This part closes the rear of a writing desk's case and carries the case between its two ends; 300 are needed a year. Measure x from the desk's centre and heights from the part's lower edge. The top rests on it at 229 mm, on 8 mm dowels that enter it by 18 mm at x = ±240 and ±720. The end walls' inner faces are at x = ±794.5, and 4 × 45 mm screws come through their 25 mm thickness at heights 50, 114 and 178. Two kneehole walls butt against its front at x = ±327, each with 8 mm dowels at heights 50 and 178 that enter by 12 mm. From below, the same screws pass through 19 mm pieces at x = ±235, ±400, ±565 and ±730. There is 24.5 mm of depth for it. It may have to carry 900 N at mid-length, in rooms that turn dry and damp, and both faces are seen.

A panel that must stay flat and fit between fixed walls through the seasons should not be solid wood, so this is plywood veneered with oak on both faces. It is a plain rectangle, 1589 × 229 × 19 mm, cut and drilled from sheet on the router, with its edges bored in a jig.

Standing on edge, it is a deep beam. With 900 N at the middle, the moment is 900 × 1.589/4 = 358 Nm, and the stress is only about 2 N/mm². The joints set the thickness instead. An 8 mm dowel in the upper edge has 5.5 mm of plywood on each side, and the 13 mm deep bores for the kneehole walls leave 6 mm under the rear face.

Dowel bores run 1 mm deeper than the dowels, as room for glue. Screw pilots are 2.8 mm in diameter, 27 mm deep from below and 21 mm deep in the ends, 1 mm more than the screws reach.

The part in FreeCAD (millimetres):

```python
"""Back."""

import FreeCAD as App
import Part
from FreeCAD import Vector

LEFT = -1
RIGHT = 1
HANDS = (LEFT, RIGHT)
PANEL, CASE_H, KNEE_W, BAY_W = 19, 267, 635, 458
OUTER_T = 25
KNEE_X = KNEE_W / 2 + PANEL / 2
BAY_IN = KNEE_W / 2 + PANEL
BAY_OUT = BAY_IN + BAY_W
BAY_H = CASE_H - 2 * PANEL
DOWEL_D, DOWEL_LENGTH, DOWEL_REACH = 8, 30, 12  # it reaches 12 into a face, and the rest into an edge
GLUE_ROOM = 1
FACE_BORE, EDGE_BORE = DOWEL_REACH + GLUE_ROOM, DOWEL_LENGTH - DOWEL_REACH + GLUE_ROOM
BACK_DOWEL_XS, BACK_DOWEL_HS = range(-720, 721, 480), (50, 178)
BOTTOM_SCREW_XS = (400, 565, 730)
LIPPING_SCREW_XS = (-235, 235)
BACK_SCREW_HS = (50, 114, 178)
CASE_SCREW_LENGTH, CASE_SCREW_PILOT = 45, 2.8


def bore(part, points, direction, d, depth):
    """Drills the part from points on its surface, in the given direction."""
    return part.cut([Part.makeCylinder(d / 2, depth, point, direction) for point in points])


from_below = [Vector(x, 0, 0) for x in LIPPING_SCREW_XS]
from_below += [Vector(hand * x, 0, 0) for hand in HANDS for x in BOTTOM_SCREW_XS]
back = Part.makeBox(2 * BAY_OUT, PANEL, BAY_H, Vector(-BAY_OUT, -PANEL / 2, 0))
back = bore(back, [Vector(x, 0, BAY_H) for x in BACK_DOWEL_XS], Vector(0, 0, -1), DOWEL_D, EDGE_BORE)
back = bore(back, from_below, Vector(0, 0, 1), CASE_SCREW_PILOT, CASE_SCREW_LENGTH - PANEL + 1)
for hand in HANDS:
    ends = [Vector(hand * BAY_OUT, 0, h) for h in BACK_SCREW_HS]
    back = bore(back, ends, Vector(-hand, 0, 0), CASE_SCREW_PILOT, CASE_SCREW_LENGTH - OUTER_T + 1)
in_front = [Vector(hand * KNEE_X, -PANEL / 2, h) for hand in HANDS for h in BACK_DOWEL_HS]
back = bore(back, in_front, Vector(0, 1, 0), DOWEL_D, FACE_BORE)

result = back
Part.show(result)
```
